Design the mouth of a stoppered sample cell, 3,000 a year. It carries the seat for the stopper and closes the top of the cell around it.

Heights count from the cell's flat upper rim. The rim is quartz glass, 12.5 mm square outside with a 10 mm square opening, and your piece must be joined to it liquid-tight without standing out past its sides. The stopper is PTFE, with a plug that tapers 1:15 on the diameter. When home, it measures 9.31 mm at a height of 5 mm and 9.01 mm at 0.5 mm, where its tip chamfer begins. It should be squeezed by 0.01 mm on the diameter and touch over at least 3.5 mm. The underside of its head is at 9 mm; keep 3 mm clear of that.

Users push it in with up to 20 N, and friction may be as low as 0.048. The cell meets acetone and acids, and is autoclaved open at 121 °C.

Quartz glass matches the rim, so the joint can be fused and autoclaved without strain. The block is 12.5 mm square and 5 mm tall, which leaves 4 mm under the stopper's head.

The socket runs right through, so it can be core-drilled and then ground with a tapered diamond tool. It is 9.30 mm at the top face and tapers 1:15. A 0.5 mm lead-in helps the plug in, and contact runs from 4.5 mm down to 0.5 mm: 4 mm in all. The ground surface stays matt, and the soft plug fills its grain.

At 20 N the cones press with 20 / (0.048 + 0.0333) = 246 N. Over π × 9.13 × 4 = 115 mm² that is 2.1 MPa. With 1.62 mm of wall, the hoop stress is 2.1 × 9.27 / (2 × 1.62) = 6 MPa, against roughly 50 MPa at which ground quartz breaks.

All outer edges and the socket's lower edge are broken by 0.2 mm against chipping. That leaves a seam 1.05 mm wide around the opening.

The part in OpenSCAD (millimetres):

```openscad
// Top block. Clear block with the stopper's socket. Its top face is z = 0.

$fn = 96;

SIDE = 12.5;
EDGE_BREAK = 0.2;
BLOCK_H = 5;
SOCKET_D = 9.3;  // at the top face
TAPER = 1 / 15;  // on the diameter; slender, so that PTFE locks in it at a friction as low as 0.04
LEAD_IN = 0.5;
eps = 0.01;

// Radius of the socket's cone at z above the block's top face.
function socket_r(z) = (SOCKET_D + TAPER * z) / 2;

// Box with all its edges chamfered, centred on the origin.
module chamfered_box(size, c) {
    hull() {
        cube([size.x, size.y - 2 * c, size.z - 2 * c], center = true);
        cube([size.x - 2 * c, size.y, size.z - 2 * c], center = true);
        cube([size.x - 2 * c, size.y - 2 * c, size.z], center = true);
    }
}

// Tapered socket with its chamfers, which are measured along the cone's wall.
module socket() {
    wall = cos(atan(TAPER / 2));
    mouth_z = -LEAD_IN * wall;
    throat_z = -BLOCK_H + EDGE_BREAK * wall;
    mouth_r = socket_r(0) + LEAD_IN;
    throat_r = socket_r(-BLOCK_H) + EDGE_BREAK;

    rotate_extrude()
        polygon([
            [0, -BLOCK_H - eps],
            [throat_r, -BLOCK_H - eps],
            [throat_r, -BLOCK_H],
            [socket_r(throat_z), throat_z],
            [socket_r(mouth_z), mouth_z],
            [mouth_r, 0],
            [mouth_r, eps],
            [0, eps]
        ]);
}

difference() {
    translate([0, 0, -BLOCK_H / 2])
        chamfered_box([SIDE, SIDE, BLOCK_H], EDGE_BREAK);
    socket();
}
```
